- A bundle of robot cables, 24 mm thick, comes level out of an opening in a cast wall. This part anchors it just outside the wall, so that the twist below stays out of the connections beyond.
- Datum: the bundle's axis and the wall's face.
- The cable tie is 7.6 mm wide, and its middle sits 17 mm out from the wall.
- The opening is 56 mm wide and reaches 22 mm above the axis. The wall is sound above that.
- Two M4 threads in the wall lie 14 mm apart, 38 mm above the axis.
- The bundle is twisted up to 170° each way, many times a day.
- Dry, inside a closed box; 300 wanted each year.

The wall is open right behind the bundle, so the bracket has to hang from above. It is an angle in 3 mm DC01, laser-cut, bent once, tumbled and zinc-plated.

The level leg lies on top of the bundle, 12 mm above its axis. The foot turns up from it and is 33 mm high, which carries it past the top of the opening to the two M4 screws, with 7 mm of sheet beyond their centres. It is 26 mm wide, so each screw has 6 mm to the side edge.

The leg narrows to an 18 mm tongue and ends 26 mm from the wall. Notches 9 mm long and 2 mm deep on both sides, centred at 17 mm, take the tie and stop it from creeping off the end as the bundle twists. The tongue's corners are rounded 0.8 mm. Square laser-cut edges would chafe the tie and the cables as they twist, so all cut edges are broken 0.4 mm by tumbling, after the bend and before plating. The break isn't modelled; the program calls for it in a note, at EDGE_BREAK.

The part in CadQuery (millimetres):

```python
"""Tie bracket.

x runs out from the wall's face, and z up from the leg's underside, which is 12 above the bundle's axis.
TURRET_TIE, SIDE_BACK and TIE_BRACKET_SPOTS are places in the whole machine, where the bundle's axis is at z = 216 and the wall's face at y = -56.
"""

import math
import cadquery as cq

CLEARANCE = {3: 3.4, 4: 4.5, 5: 5.5, 6: 6.6, 8: 9, 10: 11, 12: 13.5}

BUNDLE_D, TONGUE, TONGUE_NECK, TIE_NOTCH = 24, 18, 14, 9
TURRET_TIE = (-73, 216)
SIDE_BACK = -48
TIE_BRACKET_SPOTS = [(-7, 254), (7, 254)]
BRACKET = 3


def tongue(tie_x, y=0):
    """The corners of a tongue along +x, notched for a tie."""
    side = [(tie_x - TIE_NOTCH / 2, TONGUE), (tie_x - TIE_NOTCH / 2, TONGUE_NECK), (tie_x + TIE_NOTCH / 2, TONGUE_NECK), (tie_x + TIE_NOTCH / 2, TONGUE), (tie_x + TIE_NOTCH, TONGUE)]
    return [(x, y - wide / 2) for x, wide in side] + [(x, y + wide / 2) for x, wide in side[::-1]]


t = BRACKET
half, under = TONGUE / 2 + 4, TURRET_TIE[1] + BUNDLE_D / 2
height = TIE_BRACKET_SPOTS[0][1] - under + 7

# as the laser cuts it, up to the bend
flat = (
    cq.Workplane("XY")
    .polyline([
        (2 * t, -half), (2 * t + 1, -half), (2 * t + 4, -TONGUE / 2),
        *tongue(SIDE_BACK - 8 - TURRET_TIE[0]),
        (2 * t + 4, TONGUE / 2), (2 * t + 1, half), (2 * t, half),
    ])
    .close()
    .extrude(t)
    .edges("|Z")
    .filter(lambda e: e.Center().x > 2 * t + 5)
    .fillet(0.8)
)

diagonal = math.sqrt(0.5)
flange = (
    cq.Workplane("XZ")
    .moveTo(0, 2 * t)
    .lineTo(0, height)
    .lineTo(t, height)
    .lineTo(t, 2 * t)
    .threePointArc((2 * t - t * diagonal, 2 * t - t * diagonal), (2 * t, t))
    .lineTo(2 * t, 0)
    .threePointArc((2 * t - 2 * t * diagonal, 2 * t - 2 * t * diagonal), (0, 2 * t))
    .close()
    .extrude(half, both=True)
)

# holes made after cutting and bending
holes = (
    cq.Workplane("YZ")
    .pushPoints([(x, z - under) for x, z in TIE_BRACKET_SPOTS])
    .circle(CLEARANCE[4] / 2)
    .extrude(t)
)

result = flat.union(flange).cut(holes)
```
